Between a steering servo's horn and the left steering arm of a model crawler we need a rod that holds two ball centres 100.3 mm apart. At each end it takes a bought nylon rod end with an M4 thread 10.5 mm deep, whose shank ends 18 mm from its ball's centre. The bolt through the horn's ball lies fore and aft and the one through the arm's ball stands upright, so the two eyes sit at right angles to each other. The servo can push or pull with 230 N when it stalls against the steering stop, stones may knock the rod, and we make 200 trucks a year with one each.

Shoulders set the length, so nobody has to measure at assembly: each rod end screws up until it meets the rod. That makes the body 100.3 - 2 x 18 = 64.3 mm long, with a 9.5 mm M4 stud at each end, 1 mm short of the bottom of the threads. One rod end is then turned back, by half a turn at most, to set the eyes at right angles. That adds up to 0.35 mm to the length, which the radio's steering trim takes out.

The body is 5 mm thick. As a strut 100 mm long it would buckle at π² x 71,000 x 30.7 / 100² = about 2,150 N, nine times the servo's push, so there is margin for a knock. The weakest section is the 3.1 mm relief behind each thread: 230 N on 7.5 mm² is 31 MPa.

I choose 7075 because a knock should spring back and not bend the rod. Bright bar needs no turning on its length. It is sawn, each end is turned and threaded close to the collet, and it is anodised.

CAD program (build123d, mm):

```python
"""Drag link."""

from math import cos, radians, sin
from build123d import *

PITCH = {2: 0.4, 2.5: 0.45, 3: 0.5, 4: 0.7}  # ISO metric coarse
EDGE = 0.3  # lead-in chamfer
CASE_Z = 23
KINGPIN_Y = 80
KNUCKLE_TOP = 11
ARM_REACH = 25
BALL_W = 9
ROD_END_L = 18
STUD_L = 9.5
STEERING_D = 5
SERVO_L = 40.4
SERVO_W = 20
SERVO_AXIS = 10.1
SERVO_X = -22.7
SERVO_BASE = 3
HORN_L = 24
HORN_FACE = 16.6
SERVO_Z = CASE_Z + SERVO_BASE + SERVO_W / 2
HORN_LEAN, HORN_SPACER = 19, 2  # its lean at straight ahead evens the throw; the spacer keeps the drag link's eye clear of it


def half_section(points):
    """The sketch of a turned piece, from (diameter, z) points."""
    with BuildSketch(Plane.XZ) as section:
        Polygon(*[(d / 2, z) for d, z in points], align=None)
    return section.sketch


def high_end(d, z, edge=EDGE):
    return [(d, z - edge), (d - 2 * edge, z)]


def stud(d, z0, z1):
    """A threaded end from its shoulder at z0 to its tip at z1, with a relief and a chamfer."""
    way, pitch = (1 if z1 > z0 else -1), PITCH[d]
    core = round(d - 1.3 * pitch, 1)
    return [(core, z0), (core, z0 + way * 2 * pitch), (d, z0 + way * 2 * pitch), (d, z1 - way * 0.6 * pitch), (d - 1.2 * pitch, z1)]


DRAG_Z = KNUCKLE_TOP - BALL_W / 2
SERVO_Y = SERVO_L / 2 - SERVO_AXIS
HORN_HUB = Vector(SERVO_X - HORN_FACE - HORN_SPACER - BALL_W / 2, SERVO_Y, SERVO_Z)
HORN_BALL = HORN_HUB + Vector(0, sin(radians(HORN_LEAN)), -cos(radians(HORN_LEAN))) * HORN_L
DRAG_L = (HORN_BALL - Vector(-ARM_REACH, -KINGPIN_Y, DRAG_Z)).length
between = DRAG_L
d = STEERING_D

half = between / 2 - ROD_END_L
end = [*high_end(d, half), *stud(4, half, half + STUD_L), (0, half + STUD_L)]
with BuildPart() as link:
    revolve(half_section([*[(w, -z) for w, z in end[::-1]], *end]), Axis.Z)

result = link.part
```
